- This rotating cap of a drone's outrunner motor carries the magnet ring and drives the propeller. It should also cool the windings.
- Heights are from the arm's axis, on the motor's axis.
- Propeller: seat at 80, four M4 screws on a 31 mm circle.
- Shaft: 12 mm, with an 18 mm head that lies on the bell at 80 and is drawn down by a screw at the shaft's lower end. The upper bearing's inner ring, 17.1 mm outside, ends at 70 and must be clamped from above.
- Bearing tower: 34 mm across at its top, at 72, with a 24 mm opening.
- Steel magnet ring: 105 outside, 101 inside, top edge at 66. The magnets in it reach in to 97 mm across and end at 64.
- Stator: 96 mm across up to 64; windings to 67 within 93 mm.
- Loads: 216 N of lift, 10 N m peak, 4,400 rpm.
- Spray gets in and must get out.
- 12,000 a year.

Torque enters at the magnet ring and leaves at the propeller's screws, so the bell is a dome between the two. I die-cast it in A380 with a roof about 2.5 mm thick. Turning it from bar would waste most of the metal.

Round the shaft the roof thickens to 7 mm, to hold the four M4 threads. A 17 mm hub passes the tower's opening and presses on the bearing's inner ring at 70. The bore is 11.97 mm, for a press fit.

A spigot of 100.96 mm, 1.8 mm deep, centres the magnet ring and leaves room for adhesive. Its inside is 97.6 mm, 0.8 mm clear of the stator's edge. Bore and spigot are turned in one chucking, so the magnets run true to the shaft.

Six ribs under the roof act as a fan. They end at 70.5, 3.5 mm above the windings. Six slots in the rim, between the ribs, let air and water out.

The model, in build123d:

```python
"""Bell."""

import math
from build123d import *

DRAFT = 0.6  # degrees, where lean() is given none; no wall of the bell uses it
BEARING_BORE = 12
BEARING_W = 8
BEARING_Z = (44, 62)
SHAFT_D = BEARING_BORE - 0.005
STATOR_D = 96
BELL_D, RING_BORE, RING_Z, BELL_TOP = 105, 101, (46, 66), 80
RING_SEAT = RING_BORE - 0.04
BELL_VENT_Z, BELL_VENT_R, BELL_VENT_ARC, BELL_VENT_CUTTER = (68.5, 71.5), 47, 30, 25  # the fan ribs draw air up through the stator, and blow it out here
HUB_CIRCLE = 31


def lean(length, degrees=DRAFT):
    return abs(length) * math.tan(math.radians(degrees))


def outline(points, radius=0):
    """A flat sketch through the points, facing +Z, with rounded corners."""
    turn = sum(a[0] * b[1] - a[1] * b[0] for a, b in zip(points, points[1:] + points[:1]))
    face = Face(Wire.make_polygon(points if turn > 0 else points[::-1]))
    return face.fillet_2d(radius, face.vertices()) if radius else face


def oblong(x0, x1, y0, y1, radius=0):
    return outline([(x0, y0), (x1, y0), (x1, y1), (x0, y1)], radius)


def prism(sketch, start, end, draft=0, plane=Plane.XY):
    """The sketch extruded from one level of the plane to another; draft narrows it on the way, or widens it if negative."""
    if draft < 0:
        sketch = Face(sketch.outer_wire().offset_2d(lean(end - start, -draft), kind=Kind.INTERSECTION))
        start, end, draft = end, start, -draft
    face, way = plane.offset(start).location * sketch, plane.z_dir * (end - start)
    if not draft:
        return Solid.extrude(face, way)
    return Solid.extrude_taper(face if face.normal_at().dot(way) > 0 else -face, way, draft)


def spun(profile, axis=Axis.Z):
    """A solid of revolution from (radius, length) pairs."""
    points = [(r, 0, h) if axis == Axis.Z else (h, r, 0) for r, h in profile]
    return Solid.revolve(Face(Wire.make_polygon(points)), 360, axis)


HUB_SCREWS = [(HUB_CIRCLE / 2 * math.cos(a), HUB_CIRCLE / 2 * math.sin(a)) for a in (math.radians(45 + 90 * k) for k in range(4))]
BELL_BORE, BELL_FOOT, BELL_SPIGOT = SHAFT_D - 0.025, BEARING_Z[1] + BEARING_W, RING_Z[1] - 1.8
BELL_MOUTH = STATOR_D + 1.6  # the spigot's cast inside stands clear of the stator's edge, whatever the height of its stack
BELL_VENTS = [60 * k + 30 - BELL_VENT_ARC / 2 for k in range(6)]  # where each starts, between two fan ribs


def bell_blank(hub, spigot, stock=0):
    """hub and spigot are the profiles that the lathe cuts; stock lies on the propeller's seat."""
    r = BELL_D / 2
    with BuildPart() as bell:
        add(spun([*hub, (8.5, 73), (20, 73), (21.5, 77.6), (47.6, 72.8), *spigot, (r, RING_Z[1]), (r - 0.25, 73), (r - 2, 74.6), (24 - 5 * stock, BELL_TOP + stock)]))
        # fan ribs under the dome
        add([Rot(0, 0, 60 * k) * prism(oblong(19, 49, -1.2, 1.2), 78.5, 70.5, 2).split(Plane((24, 0, BELL_TOP - 1), z_dir=(0.2, 0, 1)), Keep.BOTTOM) for k in range(6)])
    return bell.part


hub = [(BELL_BORE / 2 + 0.4, BELL_TOP), (BELL_BORE / 2, BELL_TOP - 0.4), (BELL_BORE / 2, BELL_FOOT), (8.4, BELL_FOOT)]
with BuildPart() as bell:
    add(bell_blank(hub, [(BELL_MOUTH / 2, BELL_SPIGOT), (RING_SEAT / 2, BELL_SPIGOT), (RING_SEAT / 2, RING_Z[1])]))
    with BuildSketch(Plane.XY.offset(BELL_VENT_Z[0])):
        for start in BELL_VENTS:
            SlotArc(CenterArc((0, 0), BELL_VENT_R + BELL_VENT_CUTTER / 2, start, BELL_VENT_ARC, mode=Mode.PRIVATE), BELL_VENT_CUTTER)
    extrude(amount=BELL_VENT_Z[1] - BELL_VENT_Z[0], mode=Mode.SUBTRACT)
    with Locations(*((x, y, BELL_TOP) for x, y in HUB_SCREWS)):
        Hole(2)

result = bell.part
```
